- Rear half of a hand-held tester's housing; with the front half it grips a metal tube.
- Axes from the tube's axis: x along, y across, z to the front. The halves meet at z = 0, from x –20.8 to 21 and y ±16.
- Four 1.7 x 8 tapping screws at (–15.3, ±8.5) and (16.3, ±8), tips at z = 4.
- Tube: 9.5 mm across up to x 1.9, 9.9 mm behind that; groove 8.6 mm across, 1.85 wide, at x –15.3. Keyways 1.5 wide: at x –15.3, 3.8 long, floor 3.85 from the axis; at x 16.3, 6.2 long, floor 4.35. It must not slide (100 N) or turn.
- Coil: 14.2 mm across, x –13.5 to –8.7.
- Collar on the tube's end: 12 mm across, x –21.5 to –17.2; the housing stays clear of it.
- Cell: 20 x 25 x 4 on 0.5 tape, centred at (2, 0), front face at z –6.5.
- Circuit board: underside z 7.4; back it at (±13.1, 12.2).
- Close the front's socket notch, 8.2 wide at x 0, y 16, up to z 4.4.
- Sound outlet at y –16.
- 3,000 yearly.

Ribs, lugs and screw seats in one thin piece, 3,000 times a year, justify a mould. ABS at 1.5 mm wall, parted on the tube's axis, lets nearly everything draw straight, with draft on the walls and ribs.

The cell's place sets the depth: its back is at z –10.5, the tape takes it to –11, and the wall ends at –12.5. A 1.5 mm rib stands in the tube's groove and is bored 0.1 mm small, so it squeezes. Lugs 1.4 mm wide enter the keyways and stop the tube turning.

The screw heads sit at z –4 in wells that run out through the housing's ends, so no feather edge is left beside them. Four tabs, 2 mm high, line up the front half. Two props end 0.1 mm under the board and back it when a key is pressed. A tongue closes the socket's notch; a 4 x 1.2 mm slot lets the sound out. Vee grooves on both flanks give grip.

The model, in CadQuery:

```python
"""Rear shell. The front's mirror image outside, with wells for the screws"""

import math
import cadquery as cq

NOSE_L = 56.7
BALL_OUT = 1.8
SPIGOT_D = 12
TUBE_D = 9.9
TUBE_GROOVE_D = 8.6
KEYWAY_W = 1.5
BODY_L = 20.3
MAGNET_L = 5
PLUG_L = 4
BOBBIN_D = 14.2
HOUSING_Z, HALF_DEPTH, WALL, CORNER_R, DRAFT = 82.5, 12.5, 1.5, 2.5, 1
HALF_WIDTH, FACE_HALF = 16, 14.8
PARTING = [(-16, HALF_WIDTH), (-17.7, 10), (-17.7, -10.3), (-13, -HALF_WIDTH),
           (15.6, -HALF_WIDTH), (21, -5.6), (21, 5.6), (17.8, HALF_WIDTH)]
FACE = [(-15.5, FACE_HALF), (-15.3, 7), (-14.5, -7), (-13.7, -FACE_HALF),
        (13.7, -FACE_HALF), (14.6, -5), (15.2, 5), (15.5, FACE_HALF)]
SNOUT_X, SNOUT_R, FLARE_X, FLARE_R, FLARE_END = -20.8, 10.5, -18.5, 11.9, -14.5
RIM = 0.9
GRIPS, GRIP_PITCH = 5, 5.9
PORT_W, PORT_Z = 8.2, (4.4, 7.7)  # USB micro-B socket
BOSSES = [(-15.3, 8.5), (-15.3, -8.5), (16.3, 8), (16.3, -8)]
SCREW_SEAT = 4
SCREW_HOLE = 2
WELL_D = 3.5
WELL_WALL = 1
RIB_X, RIB_T, SADDLE_T, SQUEEZE = BOSSES[0][0], 1.1, 1.5, 0.1
LUGS, LUG_PLAY = [(RIB_X, 3, 3.85), (16.3, 5.4, 4.35)], 0.05  # place, length, and the keyway's floor from the axis
TAB_W, TAB_H, TAB_PITCH, TAB_PLAY = 1.1, 2, 17.7, 0.15
SOUND_SLOT = (4, 1.2)
PROPS, PROP_W = [(-13.1, 12.2), (13.1, 12.2)], 2.6
BOARD_Z = 7.4
BODY_Z = BALL_OUT + NOSE_L
PLUG_Z, POCKET_L = BODY_Z + BODY_L, PLUG_L + MAGNET_L + 0.2
MAGNET_Z = PLUG_Z - POCKET_L
COIL_Z = MAGNET_Z + BALL_OUT  # level with the magnet's front pole as the ball strikes


def spread(length, draft=DRAFT):
    """How much wider a drafted feature is at its wide end."""
    return 2 * length * math.tan(math.radians(draft))


def outline(z, inset=0, blend=1):
    """The housing's plan at height z, from the parting's shape (blend 0) to the face's (1)."""
    points = [cq.Vector(*p, z) * (1 - blend) + cq.Vector(*f, z) * blend for p, f in zip(PARTING, FACE)]
    plan = cq.Wire.makePolygon(points, close=True)
    if inset:
        plan = plan.offset2D(-inset, "intersection")[0]
    return plan.fillet2D(CORNER_R - inset, plan.Vertices())


def hull(inset, side):
    """The solid front (side 1) or rear (-1) half of the housing, inset from its skin."""
    end, r, flare = SNOUT_X + inset, SNOUT_R - inset, FLARE_R - inset
    body = cq.Solid.makeLoft(
        [outline(u * (HALF_DEPTH - inset), inset, (u + 3 * u**3) / 4) for u in (0, 0.25, 0.5, 0.75, 1)])
    corners = [cq.Vector(x, y) for x, y in (
        (FLARE_END, flare), (FLARE_END + 3, flare - 1), (FLARE_END + 3, 0), (end - 0.4, 0),
        (end + 0.4, r - 0.1), (FLARE_X + inset / 2, r))]
    arc = cq.Edge.makeTangentArc(corners[-1], cq.Vector(1, 0.08), corners[0])
    snout = cq.Wire.assembleEdges(cq.Wire.makePolygon(corners).Edges() + [arc])
    if not inset:
        snout = snout.fillet2D(RIM, [sorted(snout.Vertices(), key=lambda v: v.X)[1]])
    half = cq.Workplane(obj=body).union(
        cq.Workplane().add(snout).toPending().revolve(180, (0, 0, 0), (1, 0, 0)))
    return half if side > 0 else half.mirror("XY")


def boss(places, d, z0, z1):
    """Round bosses, or holes, that widen by the draft from z0 to z1."""
    length = abs(z1 - z0)
    return cq.Workplane(obj=cq.Compound.makeCompound([
        cq.Solid.makeCone(d / 2, (d + spread(length)) / 2, length, cq.Vector(x, y, z0), cq.Vector(0, 0, z1 - z0))
        for x, y in places]))


def screw_wells(width, floor):
    """Wells that run out through the housing's ends, so that no feather edge is left beside them."""
    wide = width + spread(HALF_DEPTH)
    return (
        cq.Workplane("XY", origin=(0, 0, floor - HALF_DEPTH))
        .pushPoints([(x + math.copysign(WELL_D, x), y) for x, y in BOSSES])
        .slot2D(2 * WELL_D + wide, wide)
        .extrude(HALF_DEPTH, taper=DRAFT)
    )


def saddle_rib(side):
    wider = spread(HALF_DEPTH, DRAFT * 0.6)
    return (
        cq.Workplane("XY", origin=(RIB_X, 0, side * HALF_DEPTH))
        .rect(SADDLE_T + wider, 2 * BOSSES[0][1] + wider)
        .extrude(-side * HALF_DEPTH, taper=DRAFT * 0.6)
    )


def lugs(side):
    """They stand in the guide tube's keyways and keep the housing from turning."""
    wider = spread(HALF_DEPTH, DRAFT * 0.6)
    keys = cq.Workplane()
    for x, length, floor in LUGS:
        keys = keys.union(
            cq.Workplane("XY", origin=(x, 0, side * (floor + LUG_PLAY + HALF_DEPTH)))
            .slot2D(length + wider, KEYWAY_W - 2 * LUG_PLAY + wider)
            .extrude(-side * HALF_DEPTH, taper=DRAFT * 0.6)
        )
    return keys.intersect(hull(WALL / 3, side))


def probe_seats():
    """Saddles that squeeze the guide tube, and room round collar and bobbin."""
    seats = cq.Workplane()
    for d, x in ((TUBE_GROOVE_D - SQUEEZE, RIB_X), (TUBE_D - SQUEEZE, PARTING[5][0] - 1), (SPIGOT_D + 0.4, SNOUT_X + 1),
                 (BOBBIN_D + 0.6, COIL_Z - HOUSING_Z - 0.5)):
        seats = seats.union(
            cq.Workplane("YZ", origin=(x, 0, 0)).circle(d / 2).extrude(1.5 * WALL, both=True))
    return seats


def flank_notch(width, x, y, floor):
    """An opening in a flank, from its floor out through the parting."""
    height = -1.5 * floor
    wider = spread(height)
    return (
        cq.Workplane("XY", origin=(x, y, floor))
        .rect(width, 3 * WALL)
        .workplane(offset=height)
        .rect(width + wider, 3 * WALL + wider)
        .loft(ruled=True)
    )


def sound_notch():
    return flank_notch(SOUND_SLOT[0], GRIP_PITCH / 2, -HALF_WIDTH, -SOUND_SLOT[1])


def grip_grooves(side):
    """Vee grooves across both flanks."""
    grooves = []
    for s in (-1, 1):
        vees = (
            cq.Workplane("XY", origin=(0, s * (HALF_WIDTH + 0.6), 0))
            .rarray(GRIP_PITCH, 1, GRIPS, 1)
            .polygon(4, math.sqrt(2))
        )
        along = cq.Vector(0, s * (FACE_HALF - HALF_WIDTH - 0.2), side * HALF_DEPTH).normalized() * HALF_WIDTH
        grooves += [cq.Solid.extrudeLinear(vee, [], along) for vee in vees.vals()]
    return cq.Workplane(obj=cq.Compound.makeCompound(grooves))


rib_spread = spread(HALF_DEPTH, DRAFT * 0.6)
inside = (
    boss(BOSSES, SCREW_HOLE + 2 * WELL_WALL, 0, -HALF_DEPTH)
    .union(screw_wells(WELL_D + 2 * WELL_WALL, WELL_WALL - SCREW_SEAT))
    .union(saddle_rib(-1))
    .union(
        cq.Workplane("XY", origin=(0, 0, -HALF_DEPTH))
        .rarray(TAB_PITCH, 2 * (HALF_WIDTH - WALL), 2, 2)
        .rect(RIB_T + rib_spread, 2 * (TAB_W + TAB_PLAY) + rib_spread)
        .extrude(HALF_DEPTH, taper=DRAFT * 0.6)
    )
    .union(
        cq.Workplane("XY", origin=(0, PROP_W / 2, -HALF_DEPTH))
        .pushPoints(PROPS)
        .rect(RIB_T + rib_spread, 2 * PROP_W + rib_spread)
        .extrude(HALF_DEPTH, taper=DRAFT * 0.6)
    )
    .intersect(hull(WALL / 2, -1))
    .union(  # props back the board's far edge against the keys
        cq.Workplane("XY")
        .pushPoints(PROPS)
        .rect(RIB_T, PROP_W)
        .extrude(BOARD_Z - 0.1, taper=DRAFT * 0.6)
    )
    .union(  # tabs on those ribs line up the front shell
        cq.Workplane("XY")
        .rarray(TAB_PITCH, 2 * (HALF_WIDTH - WALL - TAB_PLAY) - TAB_W, 2, 2)
        .rect(RIB_T, TAB_W)
        .extrude(TAB_H, taper=DRAFT)
    )
)
shell = (
    hull(0, -1)
    .cut(hull(WALL, -1))
    .union(inside)
    .cut(probe_seats())
    .cut(grip_grooves(-1))
    .cut(screw_wells(WELL_D, -SCREW_SEAT))
    .cut(boss(BOSSES, SCREW_HOLE - 0.1, -SCREW_SEAT, 0))
    .union(lugs(-1))
    .union(  # the tongue closes the socket's notch
        cq.Workplane("XY", origin=(0, HALF_WIDTH - WALL / 2, 0))
        .rect(PORT_W, WALL - TAB_PLAY / 3)
        .extrude(PORT_Z[0], taper=DRAFT)
    )
    .cut(sound_notch())
)

result = shell
```
